This part carries one long edge of a conveyor's bed at the low end and gives its gasket a seat. Datum is the tail wall; lengths run along the bed's top face.

The bed is 2.5 thick on a gasket squeezed to 1.6. It runs level for 394, curves up through 60 degrees on a 457 radius (top face, centre above), then goes straight on. The part ends at 935, butted to the next length; at the datum it meets a cross flange. Both are 3 thick. It is welded to the outside of a 3 mm wall, and the bed overhangs that wall by 22.2.

M6 screws come through the bed 11.1 out from the wall, at 8, 80, 128, 369, 419, 504.7, 590.4, 676.1, 761.9, 847.6 and 897.6. Nuts go below. Washers in the gasket take the screws' force. Coolant and oil are present. 300 a year.

What matters is an unbroken gasket face that follows the bed, with eleven holes that really meet the screws.

I use a strip of S235, 3 thick, which welds evenly to the wall and to its neighbours. It is 22.2 wide, flush with the bed's edge. A 7 hole in the middle leaves 7.6 on each side, and a 10 mm nut fits beneath.

The strip is laser cut flat and rolled the easy way. Its upper face lies 4.1 below the bed's top, so it is rolled to 457 + 4.1 = 461.1 there, between two straights. A bent-up lip on the wall would have to be stretched round the curve; a separate strip avoids that.

Rolling and welding both move holes. I therefore leave the blank plain and drill all eleven after welding, through the bed that will be fitted to that body. For this the bed is packed 1.6 off the strip, as the gasket will hold it. Laid bare, it would touch at the middle of the bend and sit 1.6 x sin 30 = 0.8 out of place along the straights, and an M6 screw has only 1 of play in two 7 holes. Packed so, the holes agree however the strip has settled.

CAD program (OpenSCAD, mm):

```openscad
// Boot flange. x = 0 is the tail wall, z = 0 the bed's top face.
// Places along the bed (s) count from its tail edge, 25 before the tail wall.

$fn = 96;
ARC_STEPS = 120;

BED_W = 279.4;
BED_T = 2.5;
GASKET_T = 1.6;
TAIL_WALL_X = 25;
INFEED_L = 394;
INCLINE = 60;  // degrees: the rise
LOWER_R = 457;
BOLT_HOLE = 7;
GUIDE_END = 25;
TAIL_RAIL_X = 133;
INCLINE_GUIDE_L = 783;
CHEEK_BOLTS = 6;
INCLINE_BOLTS = 4;
BODY_W = 235;
WALL = 3;
FLANGE_SEAM = 960;  // along the bed, staggered between the side's seam and the bed's

CURVE_S = TAIL_WALL_X + INFEED_L;
INCLINE_S = CURVE_S + LOWER_R * INCLINE * PI / 180;
RIM = -BED_T - GASKET_T;  // rise of the flanges' top face
FLANGE_W = (BED_W - BODY_W) / 2;
GUIDE_S = TAIL_RAIL_X - 2 * BED_T;
COVER_SS = [33, 105];
INFEED_SS = [GUIDE_S + GUIDE_END, CURVE_S - GUIDE_END];
CHEEK_SS = [for (k = [0 : CHEEK_BOLTS - 1])
    CURVE_S + GUIDE_END + k * (INCLINE_S - CURVE_S - 2 * GUIDE_END) / (CHEEK_BOLTS - 1)];
INCLINE_SS = [for (k = [0 : INCLINE_BOLTS - 1])
    INCLINE_S + GUIDE_END + k * (INCLINE_GUIDE_L - 2 * GUIDE_END) / (INCLINE_BOLTS - 1)];
BOLT_SS = concat(COVER_SS, INFEED_SS, CHEEK_SS, INCLINE_SS);

s0 = TAIL_WALL_X;
s1 = FLANGE_SEAM;

// Heading at s along the bed, in degrees.
function heading(s) = INCLINE * min(max((s - CURVE_S) / (INCLINE_S - CURVE_S), 0), 1);

// x and z at s along the bed, rise to its left; the strip starts at x = 0.
function point(s, rise) =
    let (a = heading(s), r = LOWER_R - rise, run = max(s - INCLINE_S, 0))
    [min(s, CURVE_S) - s0 + r * sin(a) + run * cos(a),
     LOWER_R - r * cos(a) + run * sin(a)];

// A place on the line: x along it, z to its left.
module seat(s, rise) {
    p = point(s, rise);
    translate([p[0], 0, p[1]])
        rotate([0, -heading(s), 0])
            children();
}

// The section of a sheet that follows the line between two rises.
module band(low, high) {
    stations = concat(
        [s0],
        [for (k = [0 : ARC_STEPS]) CURVE_S + k * (INCLINE_S - CURVE_S) / ARC_STEPS],
        [s1]
    );
    polygon(concat(
        [for (s = stations) point(s, low)],
        [for (i = [len(stations) - 1 : -1 : 0]) point(stations[i], high)]
    ));
}

// A strip that follows the bed from s0 to s1, from rise to rise + t, with bolt holes along its middle.
module rolled(rise, t, width, holes, d = BOLT_HOLE) {
    difference() {
        rotate([90, 0, 0])
            linear_extrude(height = width, center = true)
                band(rise, rise + t);
        for (s = holes)
            if (s0 < s && s < s1)
                seat(s, rise)
                    cylinder(d = d, h = 4 * t, center = true);
    }
}

rolled(RIM - WALL, WALL, FLANGE_W, BOLT_SS);
```
